A clamshell gripper for 50 kg sacks has an upright air cylinder on top and two jaws below, worked by links. This part joins the cylinder to the jaws' bearing plates and covers the links.

Datum: the middle of the cylinder's lower face.
- Cylinder: 75 mm square, a 45 mm collar, four M8 threads on a 56.5 mm square.
- A bearing plate closes each end; the two stand 312 mm apart. Their jaw hinges lie 110 mm to each side and 127 mm down.
- With the jaws shut, the link joints stand 115 mm out and 47 mm down, with a radius of 13 mm.
- The cylinder works against the hinges with up to 1.9 kN, either way.
- Knocks from pallets, dust. 200 a year.

The part has to be a beam between the two bearing plates and a roof over the links at once. A folded sheet does both: its sides make the 3 mm S355 stiff along the 312 mm, and it guards the links from above and from the sides.

The section follows the links. A flat top, 266 mm wide, carries the cylinder. From there the sides slope down at 55° and pass the link joints with about 26 mm to spare, then drop straight to a depth of 90 mm, 318 mm apart.

That takes four bends, with a 3 mm inside radius. The outer two are folded first, while the sheet is still flat in the middle.

The top has a 45.5 mm hole for the cylinder's collar, which centres it, and four 9 mm holes for its screws. Sheet of 3 mm would bend too much right under those screws, so the flat is left clear inside for a welded doubler.

From below, the hood is no guard. Fingers hooked under its edge can reach the link joints, 43 mm further up, and the shutting jaws close the gap there, where a finger needs 25 mm. A top only 216 mm wide would bring the slopes within about 5 mm of the joints, hence the 266 mm. The sides keep 159 - 3 - 115 - 13 = 28 mm from the joints. They need that much because the jaws' levers widen toward their hinges: at the hood's lower edge 25 mm are left beside them, and with the sides 312 mm apart it would be 22 mm. The opening jaws still pass the outside of this edge with just over 25 mm.

Two things are asked of the neighbours' designers. The bearing plates must follow this section down to the hood's edge, but stay 310 mm wide below it, since the opening jaws pass their lower corners with just 25 mm. The doubler must be 250 mm long, to fill the flat, and at most 6 mm thick, so that the joints pass 47 - 13 - 3 - 6 = 25 mm below it.

Each side must also get a warning sign against reaching under the edge, stuck on after painting and before the gripper is used, since the links and levers still move with force behind it. The program doesn't show these signs.

CAD program (CadQuery, mm):

```python
"""Hood. Lies on its back, as it is folded."""

import math
import cadquery as cq


def tan(degrees):
    return math.tan(math.radians(degrees))


G38 = (16.66, 1.337, 8)
GRIP_CYLINDER = (63, 75, 30, 56.5, 8, 20, 16, 32, 45, 27, G38)
HOOD_T, HOOD_R, HOOD_L, HOOD_TOP, HOOD_HALF, HOOD_ANGLE, HOOD_H = 3, 3, 312, 133, 159, 55, 90  # leaves a finger 25 beside the links and levers
HOOD_SHOULDER = (HOOD_HALF - HOOD_TOP) * tan(HOOD_ANGLE)
MOUNT_HOLE_D = 9
MOUNT_BORE = 45.5


def hood_outline(inset, depth):
    """The hood's section, top face on y = 0, reaching depth toward +y."""
    top, half = HOOD_TOP - inset * tan(HOOD_ANGLE / 2), HOOD_HALF - inset
    shoulder = HOOD_SHOULDER + inset * tan(45 - HOOD_ANGLE / 2)
    return (
        cq.Sketch()
        .polygon([
            (top, inset), (half, shoulder), (half, depth),
            (-half, depth), (-half, shoulder), (-top, inset), (top, inset),
        ])
        .vertices("not >Y")
        .fillet(HOOD_R + HOOD_T - inset)
        .reset()
    )


def mount_holes():
    """For the grip cylinder's front face (ISO 15552, 63)."""
    return (
        cq.Workplane("XY")
        .circle(MOUNT_BORE / 2)
        .rarray(GRIP_CYLINDER[3], GRIP_CYLINDER[3], 2, 2)
        .circle(MOUNT_HOLE_D / 2)
        .extrude(HOOD_T)
    )


section = cq.Workplane("XZ", origin=(0, HOOD_L / 2, 0))
hood = (
    section.placeSketch(hood_outline(0, HOOD_H)).extrude(HOOD_L)
    .cut(section.placeSketch(hood_outline(HOOD_T, HOOD_H)).extrude(HOOD_L))
    .cut(mount_holes())
)

result = hood
```
